A filter carrier swings out from under a microscope condenser on the post described here.

- The post hangs from the condenser ring, whose underside is the datum. The ring is 8 mm thick there and has an M4 thread right through. Nothing may stand out above it.
- The carrier has a bore of 5 mm and is 6 mm thick. Its upper face runs 15.5 mm below the datum.
- Under the carrier a wave washer, 0.6 mm high when fitted, presses it upwards. A flat-headed screw, M3 with 5 mm of thread, closes the end of the post and carries the washer.
- A tray on the carrier comes within 8.8 mm of the post's axis.
- The user swings the carrier with about 2.5 N, 70 mm from the axis.
- 300 a year, for dry rooms.

The post is a turned part with three diameters on one axis, so that the carrier swings square to the thread.

The M4 thread is 7 mm long and ends 1 mm below the top of the ring. A relief of 1.1 mm lets the shoulder pull up flat. The body is 8 mm across and 15.5 long: its lower face is the seat on which the carrier turns, and it stays 4.8 mm clear of the tray.

A body that is round all along would give a spanner no hold. The user's 2.5 N at 70 mm puts 175 N mm on the post, and one way of swinging would unscrew it from the ring. So the body has two flats, 7 mm across and 5 mm long, midway between its ends, by which the post is tightened with 1 N m and held while the M3 screw is turned. To undo it then takes some 70% of that, 0.7 N m, which is four times what the user puts on it.

The journal is 4.96 mm across, 0.04 mm of play in the carrier. It is 6.6 mm long, the carrier plus the washer's gap. The screw therefore tightens on the post's end and not on the carrier, and the washer alone sets the drag.

The M3 thread inside leaves a wall of only 0.98 mm round it. That is why I take alloy steel here and not brass. The hole has 6 mm of thread, and its core runs 1.5 mm deeper for the tap.

CAD program (OpenSCAD, mm):

```openscad
// Swing post.

$fn = 96;

PLAY = 0.04;
PITCH = [[3, 0.5], [4, 0.7]];  // thread diameter, pitch
WAVE_GAP = 0.6;
RELIEF = 1.1;   // width of a thread's relief
LEAD_IN = 0.3;  // chamfer on a spigot
RIDER_TOP = -18.5;
SWING_Z = -40;
SWING_T = 6;
STUD_D = 5;
FLATS_W = 7;    // across the spanner flats
FLATS_L = 5;
eps = 0.01;

r = (STUD_D - PLAY) / 2;
length = RIDER_TOP - SWING_Z + WAVE_GAP;
seat = -length + WAVE_GAP + SWING_T;

// Corners of a male thread from its chamfered tip to the relief at its shoulder.
function threaded(d, pitch, tip, shoulder) =
    let (
        way = shoulder > tip ? 1 : -1,
        core = d / 2 - 0.7 * pitch,
        relief = shoulder - way * RELIEF
    )
    [
        [core, tip],
        [d / 2, tip + way * 0.7 * pitch],
        [d / 2, relief],
        [core, relief],
        [core, shoulder]
    ];

// A blind thread up from z = 0, with its core hole three pitches deeper.
module tapped(d, depth) {
    pitch = lookup(d, PITCH);
    translate([0, 0, -eps]) {
        cylinder(d = d, h = depth + eps);
        cylinder(d = d - pitch, h = depth + 3 * pitch + eps);
    }
}

module post() {
    difference() {
        rotate_extrude()
            polygon(concat(
                [[0, 7]],
                threaded(4, lookup(4, PITCH), 7, 0),
                [
                    [4, 0],
                    [4, seat],
                    [r, seat],
                    [r, -length + LEAD_IN],
                    [r - LEAD_IN, -length],
                    [0, -length]
                ]
            ));
        translate([0, 0, -length])
            tapped(3, 6);
        // Spanner flats, midway between the ends of the body.
        for (a = [0, 180])
            rotate([0, 0, a])
                translate([FLATS_W / 2, -5, (seat - FLATS_L) / 2])
                    cube([5, 10, FLATS_L]);
    }
}

post();
```
